Design the cover that closes a three-unit space at the front of a 19-inch rack. Datum: centre of the space, x across, y up.

- Rails: flat front faces start at x = ±225 mm. The cover lies against them and is 482.6 mm wide overall.
- Rack screws: M6 or smaller, heads 10 to 13 mm, at x = ±232.55, y = ±28.58 mm. Each may sit 1.5 mm off sideways.
- Neighbouring panels: edges at y = ±67.08 mm. Leave a gap of 1 mm at most, without touching.
- Load: 50 N inward at the centre, with slack screws. Bend 6 mm at most, no lasting set.
- Mass: 600 g at most.
- Users cut switch holes anywhere between the rails and need the room behind.
- It must hang on when one end is unscrewed.
- Handled bare-handed, indoors. Black; the finish must not flake at screws or cut-outs.
- 2,000 a year, without tools that fit only this size.

The push sets the thickness. Across 465.1 mm between screw columns, a 3 mm aluminium plate with pivoting ends bends 5.1 mm under 50 N; 2.5 mm sheet would bend 8.8 mm. Steel 2 mm thick would pass, but at about 1 kg. I use 6061-T6, which gives 516 g.

The plate is 132.55 mm high, leaving 0.8 mm to each neighbour. Four closed slots, 10.4 × 7.1 mm, let an M6 screw sit 2.2 mm off either way, yet keep a seat under 10 mm heads. The 3.55 mm of metal outside each slot keeps the panel on its remaining screws.

Routing from flat sheet needs no special tool. One set-up cuts the outline and slots and chamfers the front; the panel is then turned over to chamfer the back. The front rim gets 0.5 mm and the back edges 0.3 mm for safe handling. The front slot mouths get only 0.2 mm, to save seat under the heads. Black anodising suits the screws and cut-outs because it has no paint film to peel.

CAD program (CadQuery, mm):

```python
"""Panel. Flat plate about its middle, with its back on z = 0."""

import cadquery as cq

UNIT = 44.45
UNITS = 3
PANEL_GAP = 0.8  # to the neighbouring panel
WIDTH = 482.6
HEIGHT = UNITS * UNIT - PANEL_GAP
SLOT_PITCH_X = 465.1  # from rail to rail: .34 in from each short edge
SLOT_EDGE = 37.7  # 1.484 in from each long edge: third and seventh rail hole
SLOT_PITCH_Y = HEIGHT - 2 * SLOT_EDGE
SLOT_LENGTH = 10.4
SLOT_WIDTH = 7.1
THICKNESS = 3
CORNER_RADIUS = 1  # nearly square but safe to handle
EDGE_BREAK = 0.5  # chamfer on the rim of the front face
SLOT_BREAK = 0.2  # small, to leave a seat for the screw heads
BACK_BREAK = 0.3  # chamfer on rim and slots at the back, where fingers and rails bear

# plain back without flange or rib
panel = (
    cq.Workplane("XY")
    .rect(WIDTH, HEIGHT)
    .extrude(THICKNESS)
    .edges("|Z")
    .fillet(CORNER_RADIUS)
    .faces(">Z")
    .chamfer(EDGE_BREAK)
)

slots = (
    cq.Workplane("XY")
    .rarray(SLOT_PITCH_X, SLOT_PITCH_Y, 2, 2)
    .slot2D(SLOT_LENGTH, SLOT_WIDTH)
    .extrude(THICKNESS)
)
panel = panel.cut(slots)

front = panel.faces(">Z").val()
panel = panel.newObject(front.innerWires()).edges().chamfer(SLOT_BREAK)
panel = panel.faces("<Z").edges().chamfer(BACK_BREAK)

result = panel
```
